This shaft carries the rotor, brake and encoder drive of a 5 kW servo motor. Positions are in mm behind the flange's face; minus is ahead.

- Output: plain 28 h6, from -55 to -5.
- Seal lip, for 30 mm, near -1.
- Front bearing 30 × 62 × 16 at 7 to 23, fixed both ways with a DIN 471 circlip ahead; inner ring's rim 40.
- Rotor cores and balance rings, bore 35, at 34 to 204; three 5 × 5 × 50 keys in line at 65, 119 and 173.
- Rear bearing 25 × 52 × 15 from 205.6; rim 33.6.
- Brake hub, bore 20, at 245 to 260, with a 6 × 6 × 14 key and circlip.
- Coupling at 264: a tongue 4.06 wide and 4 high that springs in its slot.
- Loads: 980 N sideways and 490 N axial at the tip, 47.7 N m, brake 24 N m, 6,000 rpm.
- 3,000 a year.

Stiff seats and a hard seal track matter more here than strength. In the front circlip's groove, 28.6 mm across, the side load bends the shaft with 980 N × 62 mm, which is 26 MPa before the notch's effect. C45 is ample, and it takes induction hardening under the seal.

The shaft is turned from bar, 319 mm long, and ground between centres. Diameters step down toward the rear from a 38 mm collar, so cores, rear bearing and hub all go on from behind. The collar stops both the front bearing and the first balance ring, and stays inside the bearing's 40 mm rim. Undercuts 0.2 mm deep let the wheel run up to each shoulder.

The core seat is 35.04 mm for a press fit, with the keys setting the cores' angles. The bearing seats are 0.01 mm over size.

A 4 mm slot across the rear end takes the coupling's tongue. The centre hole there opens to 8.5 mm, so part of its cone survives on both sides of the slot.

CAD program (CadQuery, mm):

```python
"""Shaft."""

import math
import cadquery as cq

LEAD = 0.5  # lead-in, on the radius, at the rear of the core seat and of the hub seat
REAR_Z = 208
FRONT_BEARING = (30, 62, 16, 40)  # 6206: bore, outside, width, inner ring's rim
FRONT_BEARING_Z = 7
STACK_Z = 38
BLOCKS = 3
BLOCK_L = 54
CORE_KEY_W = 5
CORE_KEY_L = 50
CORE_KEY_DEEP = 3
CORE_BORE = 35
RING_T = 4
ROTOR_END_Z = STACK_Z + BLOCKS * BLOCK_L
SHAFT_D, SHAFT_OUT, SHAFT_USE, SHAFT_CHAMFER = 28, 55, 50, 1
FRONT_CENTRE, REAR_CENTRE = (2.5, 5, 6), (4, 8.5, 9)  # DIN 332 A: pilot, cone, depth; the front cone is sunk only to 5, not to the standard 5.3
K5 = 0.01  # bearing seats, over their nominal size
COLLAR_D, CORE_SEAT_D, REAR_SHOULDER_D, NECK_D, HUB_SEAT_D = 38, 35.04, 31, 24.5, 19.98
UNDERCUT_W, UNDERCUT_DEEP = 2, 0.2  # at each ground shoulder
FRONT_CLIP = dict(t=1.5, groove=28.6, slot=1.6, lug=5, back=3.5, gap=4.2)  # DIN 471 30 x 1.5
HUB_CLIP = dict(t=1.2, groove=19, slot=1.3, lug=4, back=2.6, gap=3.6)  # DIN 471 20 x 1.2
KEY_W = 6
KEY_L = 14
KEY_DEEP = 3.5
SHAFT_END_Z = 264
REAR_BEARING = (25, 52, 15, 33.6)  # 6205
WAVE_H = 2.4
WEB_FROM = 15
REAR_BEARING_Z = REAR_Z + WEB_FROM - WAVE_H - REAR_BEARING[2]
HUB_Z = 245
HUB_L = 15
HUB_BORE = 20
SLOT_W, SLOT_LEAD = 4, 0.8  # for the coupling's tongue: width, and chamfer at the mouth
TONGUE_H = 4
COUPLING_PLAY = 0.2

BLOCK_MIDDLES = [STACK_Z + (k + 0.5) * BLOCK_L for k in range(BLOCKS)]


def section(corners):
    """Half a section about z, from corners (r, z)."""
    return cq.Workplane("XZ").polyline(corners).close()


def top(y):
    """Looking down on the motor."""
    return cq.Workplane(cq.Plane(origin=(0, y, 0), xDir=(-1, 0, 0), normal=(0, 1, 0)))


def bored(contour):
    """All that lies between a contour and the axis."""
    return section([(0, contour[0][1]), *contour, (0, contour[-1][1])])


FRONT_SEAT_Z = FRONT_BEARING_Z + FRONT_BEARING[2]
SEATS = [(FRONT_BEARING[0] + K5, SHAFT_USE - SHAFT_OUT + 1.5, FRONT_SEAT_Z, 1), (CORE_SEAT_D, STACK_Z - RING_T, ROTOR_END_Z + RING_T, -1),
         (REAR_BEARING[0] + K5, REAR_BEARING_Z, REAR_BEARING_Z + REAR_BEARING[2], -1), (HUB_SEAT_D, HUB_Z, SHAFT_END_Z, -1)]
UNDERCUTS = [(d - 2 * UNDERCUT_DEEP, *((z1 - UNDERCUT_W, z1) if end > 0 else (z0, z0 + UNDERCUT_W))) for d, z0, z1, end in SEATS]
CLIP_GROOVES = [(FRONT_CLIP["groove"], FRONT_BEARING_Z - FRONT_CLIP["slot"], FRONT_BEARING_Z), (HUB_CLIP["groove"], HUB_Z + HUB_L, HUB_Z + HUB_L + HUB_CLIP["slot"])]
KEY_Z = HUB_Z + HUB_L / 2


def shaft_contour():
    """From the tip to the encoder's end."""
    end, (seal, core, rear, hub) = SHAFT_D / 2, [d / 2 for d, *_ in SEATS]
    (_, seal_from, seal_to, _), (_, core_from, core_to, _), (_, rear_from, rear_to, _), _ = SEATS
    return [(end - SHAFT_CHAMFER, -SHAFT_OUT), (end, SHAFT_CHAMFER - SHAFT_OUT), (end, SHAFT_USE - SHAFT_OUT), (seal, seal_from), (seal, seal_to),
            (COLLAR_D / 2, seal_to), (COLLAR_D / 2, core_from), (core, core_from), (core, core_to), (core - LEAD, core_to + 1), (REAR_SHOULDER_D / 2, core_to + 1),
            (REAR_SHOULDER_D / 2, rear_from), (rear, rear_from), (rear, rear_to), (NECK_D / 2, rear_to + 1), (NECK_D / 2, HUB_Z), (hub, HUB_Z),
            (hub, SHAFT_END_Z - LEAD), (hub - LEAD, SHAFT_END_Z)]


def centre_hole(z, way, pilot, cone, deep):
    cone_deep = (cone - pilot) / 2 * math.tan(math.radians(60))
    return section([(0, z), (cone / 2, z), (pilot / 2, z + way * cone_deep), (pilot / 2, z + way * (deep - 0.3 * pilot)), (0, z + way * deep)])


def coupling_slot(z, way, deep):
    """The section of a slot for the coupling's tongue, with its chamfered mouth at z."""
    side = [(SLOT_W / 2 + SLOT_LEAD, z), (SLOT_W / 2, z + way * SLOT_LEAD), (SLOT_W / 2, z + way * deep)]
    return cq.Workplane("YZ").polyline(side + [(-x, z) for x, z in side[::-1]]).close()


shaft = bored(shaft_contour()).revolve(360, (0, 0, 0), (0, 1, 0))
for d, z0, z1 in UNDERCUTS + CLIP_GROOVES:
    shaft = shaft.cut(cq.Workplane("XY", origin=(0, 0, z0)).circle(COLLAR_D / 2 + 1).circle(d / 2).extrude(z1 - z0))
shaft = shaft.cut(centre_hole(-SHAFT_OUT, 1, *FRONT_CENTRE).revolve(360, (0, 0, 0), (0, 1, 0)))
shaft = shaft.cut(centre_hole(SHAFT_END_Z, -1, *REAR_CENTRE).revolve(360, (0, 0, 0), (0, 1, 0)))

# keyway for the brake hub
shaft = shaft.cut(top(HUB_BORE / 2 - KEY_DEEP).center(0, KEY_Z).slot2D(KEY_L, KEY_W, 90).extrude(KEY_W))
# keyways for the rotor's blocks
shaft = shaft.cut(
    top(CORE_BORE / 2 - CORE_KEY_DEEP)
    .pushPoints([(0, z) for z in BLOCK_MIDDLES])
    .slot2D(CORE_KEY_L, CORE_KEY_W, 90)
    .extrude(CORE_KEY_W)
)
shaft = shaft.cut(coupling_slot(SHAFT_END_Z, -1, TONGUE_H + COUPLING_PLAY).extrude(HUB_BORE, both=True))

result = shaft
```
